Design the pivot for the front link of a robot's lifting linkage. One is needed.

Measured from the robot's middle to either side, the link fills 0 to 19 mm, and its flanged bronze bushes carry the pivot from 11.5 to 20.7. Fixed lugs with reamed 10 mm holes follow from 21 to 38. Beyond the lugs there is 8 mm of free space on each side. The bushes' bores are 10 mm, less about 0.02 once pressed in.

The link swings 52° in under 3 seconds, a few dozen times in a bout. Lifting an opponent puts 2.3 kN on the pivot; if the lift jams at the actuator's full force, expect 5.2 kN. Dust and metal chips get in, and nobody will grease it during an event. It must come apart with hand tools, and it must not wander out sideways.

Each side carries half the load. From the middle of a bush to the middle of its lug is 13.4 mm, so 1.15 kN bends the pin by 15 N m: about 160 MPa in lifting and 360 in a jam. Hardened 42CrMo4 stays well below yield, and its surface stands up to dirty bronze.

The diameter is ground to 9.95 mm. The pressed-in bushes then leave about 0.03 mm of play, enough to turn freely.

The lugs' outer faces are 76 mm apart. Just outside each one a groove, 8 mm across and 1.05 wide, takes a 1 mm retaining clip that pulls off with pliers. The grooves lie outside the loaded length, so they don't weaken it. The pin runs 3.5 mm past each lug, 83 mm in all, which leaves over 2 mm of metal behind each clip.

It is faced, chamfered and grooved from bar, then hardened, and ground last, so that any distortion is removed.

The part in CadQuery (millimetres):

```python
"""Link pin."""

import cadquery as cq

LEAD_IN = 0.5
RUNNING = 0.05  # play of a pin in its bush; pressing the bush in takes 0.02 of it
INNER_X = 38
PIN_D = 10
CLIP_D = 8
CLIP_T = 1.0
PIN_END = 3.5


def pin_grooves(grip):
    """From and to of the two clip grooves on a pin that holds that half width."""
    return [sorted((way * (grip + 0.1), way * (grip + 0.15 + CLIP_T))) for way in (1, -1)]


half = INNER_X + PIN_END
grooves = pin_grooves(INNER_X)

rod = (
    cq.Workplane("XY")
    .circle((PIN_D - RUNNING) / 2)
    .extrude(half, both=True)
    .faces("<Z or >Z")
    .edges()
    .chamfer(LEAD_IN)
)
for z0, z1 in grooves:
    ring = cq.Workplane("XY", origin=(0, 0, z0)).circle(PIN_D).circle(CLIP_D / 2).extrude(z1 - z0)
    rod = rod.cut(ring)

result = rod
```
